This is the right-hand column of a water gate's frame, standing in a ditch; 200 a year. Coordinates: x from the gate's middle, y back from the posts' fronts, z up from the frame's underside.

- Plastic post in front, back face at y = 15: M5 screws at x = 177.5, z = 54, 235, 470, 705.
- Wall plate behind at y = 95, 264 high.
- Chamber floor and roof, 2 mm sheet centred on z = 29 and 263, with 20 mm tabs at y = 55 reaching x = 200.
- 6 mm cap plate on top at z = 736, to be located.
- Leaf guides slide up to x = 166.
- Pole clamps outside at x = 200: M5 at y = 39 and 71, z = 550 and 705. A knock puts 363 N on the lower and 463 N on the upper.
- Two switch brackets inside: M4 pairs 10 apart at y = 81, centred on z = 286 and 526, set ±7 from outside.
- Cable clips: M4 at (y, z) = (50, 430), (50, 620), (67.5, 620).

The column has neighbours in front, behind, inside and outside and must stay open toward the leaf, so it is a channel: one laser-cut blank of 2 mm 304 with two bends. The web's outer face is at x = 200. The flanges end at x = 168, 2 mm clear of the guides.

Two millimetres hold only two and a half turns of an M5 thread. The post and clamp holes are therefore 6.4 mm, for clinch nuts, and the clip holes 5.4 mm. The switch brackets get upright slots, 4.5 wide and 24 between end centres: the 10 mm pitch plus 7 each way.

Slots of 20.2 × 2.2 take the floor's and roof's tabs, and a 5 mm tab on top locates the cap plate. Four windows, 50 wide with 10 mm corners, save mass. They leave 15 mm of web on each side and full-width lands where clamps, clips and switches sit. Above the chamber the rear flange is cut back to 12 mm.

CAD program (FreeCAD, mm):

```python
"""Right upright."""

import FreeCAD as App
import Part
from FreeCAD import Vector

SHEET, SHEET_R = 2, 2  # frame and brackets: thickness, inside radius
PLATE = 3
CLEAR = {3: 3.2, 4: 4.5, 5: 5.5, 6: 6.6, 8: 9}  # clearance holes
CLINCH_HOLE = {4: 5.4, 5: 6.4, 6: 8.75}
TAB_W = 20
TAB_PLAY = 0.2
TAB_H = 5
FRAME_W = 400
BOARD_T = 15  # the blue plastic plate
POST_W = 45
SILL_H = 30
POST_X = (FRAME_W - POST_W) / 2
POST_HOLES = (54, 235, 470, 705)
UPRIGHT_W, UPRIGHT_D = 32, 80
UPRIGHT_X = FRAME_W / 2 - UPRIGHT_W  # the flanges' free edges
UPRIGHT_Y = BOARD_T + UPRIGHT_D / 2
WALL_Y = BOARD_T + UPRIGHT_D  # front of the wall plate
CAP_PLATE_T = 6
FLANGE_RELIEF, FLANGE_RELIEF_Z = 20, (275, 720)  # the rear flanges are cut back above the chamber
WINDOW_W, WINDOW_R = 50, 10  # lightening windows in the webs
RIGHT_WINDOWS = [(312, 416), (444, 504), (564, 608), (632, 690)]
ROOF_Z = 264  # top of the chamber
OPENING, STROKE = 170, 220
RISE = STROKE - OPENING
SWITCH_Z = 530
SWITCH_TRIP, SWITCH_SETTING, STOP_MARGIN = 12, 7, 2  # a switch opens this far ahead of the magnet; is set by this each way; stops the leaf short of collar and sill
DOG_MAGNET_Z = SWITCH_Z - SWITCH_TRIP + STOP_MARGIN - RISE
SWITCH_HEIGHTS = (SWITCH_Z, DOG_MAGNET_Z - OPENING + STOP_MARGIN - SWITCH_TRIP)  # open, shut
SWITCH_FOOT_Y, SWITCH_FOOT_HOLES = 81, (1, -9)  # from the posts' fronts; heights from the switch's axis
HEAD_Z = 740
TRAY_Z = HEAD_Z + 2 + PLATE  # the cover's skirt hangs 2 below the tray
UPRIGHT_H = TRAY_Z - PLATE - CAP_PLATE_T
CLAMP_HEIGHTS = (550, 705)
CLAMP_PITCH = 32
LEAD_D = 5
BUNDLE_D = 8
CLIP_REACH = 8
LEAD_CLIP_Y, RIGHT_CLIP_Y, RIGHT_CLIPS = 78, 38, (430, 620)  # in the right upright
DECKS = (SILL_H - SHEET / 2, ROOF_Z - SHEET / 2)


def bent_block(inset, radius):
    """The channel's outline, set in from its outside and rounded at the two bends."""
    block = Part.makeBox(UPRIGHT_W - inset, UPRIGHT_D - 2 * inset, UPRIGHT_H,
                         Vector(UPRIGHT_X, BOARD_T + inset, 0))
    bends = [e for e in block.Edges
             if e.BoundBox.ZLength > UPRIGHT_H / 2 and e.CenterOfMass.x > UPRIGHT_X + 1]
    return block.makeFillet(radius, bends)


def rounded_window(length, width, height, corner):
    """A cutter with its corners rounded; its short edges go through the sheet."""
    box = Part.makeBox(length, width, height, corner)
    return box.makeFillet(WINDOW_R, [e for e in box.Edges if e.Length < 2 * SHEET + 0.01])


def upright_slot(x, y, z, pitch, width):
    """A cutter for a vertical slot in the web, centred on y and z."""
    r, low, top = width / 2, z - pitch / 2, z + pitch / 2
    a, b = Vector(x, y - r, low), Vector(x, y - r, top)
    c, d = Vector(x, y + r, top), Vector(x, y + r, low)
    outline = Part.Wire([
        Part.LineSegment(a, b).toShape(),
        Part.Arc(b, Vector(x, y, top + r), c).toShape(),
        Part.LineSegment(c, d).toShape(),
        Part.Arc(d, Vector(x, y, low - r), a).toShape(),
    ])
    return Part.Face(outline).extrude(Vector(2 * SHEET, 0, 0))


def clip_screw(bundle):
    """From a cable clip's bore to its screw."""
    return bundle / 2 + CLIP_REACH


CLAMP_SCREWS = [(UPRIGHT_Y + way * CLAMP_PITCH / 2, z) for z in CLAMP_HEIGHTS for way in (-1, 1)]
WEB_CLIP_SCREWS = [(LEAD_CLIP_Y - clip_screw(LEAD_D), RIGHT_CLIPS[1]), *[(RIGHT_CLIP_Y + clip_screw(BUNDLE_D), z) for z in RIGHT_CLIPS]]
windows = RIGHT_WINDOWS
web_holes = [(CLINCH_HOLE[5], CLAMP_SCREWS), (CLINCH_HOLE[4], WEB_CLIP_SCREWS)]
web_slots = [(SWITCH_FOOT_Y, z + sum(SWITCH_FOOT_HOLES) / 2) for z in SWITCH_HEIGHTS]

web, edge = (FRAME_W - SHEET) / 2, UPRIGHT_X
back = WALL_Y - SHEET / 2

channel = bent_block(0, SHEET_R + SHEET).cut(bent_block(SHEET, SHEET_R))
# locates the cap plate
tab = Part.makeBox(SHEET, TAB_W, TAB_H, Vector(web - SHEET / 2, UPRIGHT_Y - TAB_W / 2, UPRIGHT_H))
channel = channel.fuse(tab).removeSplitter()

cutters = [Part.makeCylinder(CLINCH_HOLE[5] / 2, SHEET, Vector(POST_X, BOARD_T, z), Vector(0, 1, 0))
           for z in POST_HOLES]
cutters.append(rounded_window(2 * FLANGE_RELIEF, 2 * SHEET, FLANGE_RELIEF_Z[1] - FLANGE_RELIEF_Z[0],
                              Vector(edge - FLANGE_RELIEF, back - SHEET, FLANGE_RELIEF_Z[0])))

start = web - SHEET
for z in DECKS:
    width, height = TAB_W + TAB_PLAY, SHEET + TAB_PLAY
    cutters.append(Part.makeBox(2 * SHEET, width, height,
                                Vector(start, UPRIGHT_Y - width / 2, z - height / 2)))
for low, top in windows:
    cutters.append(rounded_window(2 * SHEET, WINDOW_W, top - low,
                                  Vector(start, UPRIGHT_Y - WINDOW_W / 2, low)))
for d, places in web_holes:
    for y, z in places:
        cutters.append(Part.makeCylinder(d / 2, 2 * SHEET, Vector(start, y, z), Vector(1, 0, 0)))
for y, z in web_slots:  # the limit switches are set from outside
    cutters.append(upright_slot(start, y, z,
                                SWITCH_FOOT_HOLES[0] - SWITCH_FOOT_HOLES[1] + 2 * SWITCH_SETTING, CLEAR[4]))

result = channel.cut(cutters)
Part.show(result)
```
